- Carries the fixed bearing of a vertical ball screw, out from an upright back plate. Annual need: 200.
- Datum: screw axis at x = y = 0; z = 0 at the bearing unit's flange seat.
- The back plate's front face is at y = 43, 91 mm wide, and can be drilled and dowelled from behind.
- The bearing unit has a 28 mm body reaching 14 mm below the seat, a 35 mm square flange and M3 screws on a 24.75 mm square.
- A slide 48 mm wide, with a 1.5 mm flag on one side, runs up and down between screw and back plate. Its front face is at y = 19.
- The ball nut rises to z = -22, its screw heads to z = -18. A motor plate starts at z = 41, and a 20 mm coupling at z = 14.
- Room: x = ±45.5; a moving shutter passes at y = -29.5.
- The screw pushes or pulls with up to 650 N. Its axis must stay parallel to the slide.

The thrust acts 43 mm in front of the back plate and makes 650 x 43 = 28,000 N mm. A plain 14 mm plate with one row of two screws at mid-height would load each with 2 kN. Two heels therefore rise at the back to a total height of 34 mm, with two rows of M4 threads 26 mm apart. The two screws farther from the tipping edge then carry about 460 N each. A 4 mm dowel hole in each heel, reamed with the back plate, keeps the screw's axis true.

The plate is 14 mm thick, the depth of the bearing's body, which sits in a 28 mm bore with a lead-in. A notch 60 mm wide lets the slide pass, 1.5 mm behind its front wall. The two legs left beside it are 14 mm wide and carry the heels, so they see only about 6 MPa.

I mill it in one piece from a 6061-T6 block, in two set-ups and a drilling jig. At this volume a casting would still need the same cuts.

The model, in CadQuery:

```python
"""Z bearing bridge. The brief's datum lies at x = 0, y = 88, z = 175 here; the axes point the same way."""

import cadquery as cq

PITCH = {3: 0.5, 4: 0.7, 5: 0.8, 6: 1.0, 8: 1.25}  # ISO 261 coarse
PLATE = 8
LEAD_IN = 0.5
DOWEL_L = {3: 10, 4: 12, 6: 12}
SIDES = (-1, 1)

MGN15_TOP = 16  # MGN15 rail, MGN15C block
MOTOR_W = 57
SEAT_H = 12
CARRIAGE_Z = SEAT_H + MGN15_TOP
CARRIAGE_TOP = CARRIAGE_Z + PLATE
RISER = (80, 12, 24)
RISER_TOP, COVER_Z = CARRIAGE_TOP + RISER[2], 49
BIT_Y = 430
BEAM_FRONT = 580
BEAM_Y = BEAM_FRONT + COVER_Z
BACK_Y = BEAM_Y - RISER_TOP - BIT_Y
Z_RAIL_Y = BACK_Y - PLATE
SLIDE_Y = Z_RAIL_Y - MGN15_TOP - PLATE
SCREW_Y = 88
SHELF_W, SHELF_FRONT, BRIDGE_NOTCH = 88, SCREW_Y - MOTOR_W / 2, 60
HEEL_W, HEEL_D, HEEL_EDGE = 11, 26, 4  # it stands on two tall heels, with two rows of screws and two dowels
BRIDGE_Z = (161, 175)
HEEL_H = 34
SUPPORT_D = 28
SUPPORT_HOLES = 24.75


def blind_thread(body, d, depth):
    """Tapped holes, drilled three pitches deeper at the core size."""
    return body.cboreHole(round(d - PITCH[d], 1), d, depth, depth + 3 * PITCH[d])


thickness = BRIDGE_Z[1] - BRIDGE_Z[0]

# The plate that stands out from the back plate, with its heels
bridge = (
    cq.Workplane("XY", origin=(0, SHELF_FRONT, BRIDGE_Z[0]))
    .box(SHELF_W, Z_RAIL_Y - SHELF_FRONT, thickness, centered=(True, False, False))
    .edges("|Z and <Y")
    .fillet(3)
)
for side in SIDES:
    heel = cq.Workplane(
        "XY", origin=(side * (SHELF_W - HEEL_W) / 2, Z_RAIL_Y - HEEL_D, BRIDGE_Z[1])
    ).box(HEEL_W, HEEL_D, HEEL_H - thickness, centered=(True, False, False))
    bridge = bridge.union(heel)

# the slide passes behind it
notch_front = SLIDE_Y - 1.5
notch = (
    cq.Workplane("XY", origin=(0, notch_front, BRIDGE_Z[0]))
    .box(BRIDGE_NOTCH, BACK_Y - notch_front, thickness, centered=(True, False, False))
    .edges("|Z")
    .fillet(6.5)
)
bridge = bridge.cut(notch)

# Threads and dowel holes in the heels
back = cq.Workplane("ZX", origin=(0, Z_RAIL_Y, BRIDGE_Z[0] + HEEL_H / 2))
bridge = blind_thread(
    bridge.copyWorkplane(back).rarray(HEEL_H - 2 * HEEL_EDGE, SHELF_W - HEEL_W, 2, 2),
    4,
    16 - PLATE + 2 * PITCH[4],
)
# reamed past the pin's end
bridge = (
    bridge.copyWorkplane(back)
    .rarray(1, SHELF_W - HEEL_W, 1, 2)
    .hole(4, DOWEL_L[4] + 2 - 6)
)

# Bearing support: its bore with a lead-in, and its screws
top = cq.Workplane("XY", origin=(0, SCREW_Y, BRIDGE_Z[1]))
bridge = (
    bridge.copyWorkplane(top)
    .pushPoints([(0, 0)])
    .cskHole(SUPPORT_D, SUPPORT_D + 2 * LEAD_IN, 90)
)
bridge = blind_thread(
    bridge.copyWorkplane(top).rarray(SUPPORT_HOLES, SUPPORT_HOLES, 2, 2),
    3,
    10 - 5 + 2 * PITCH[3],
)

result = bridge
```
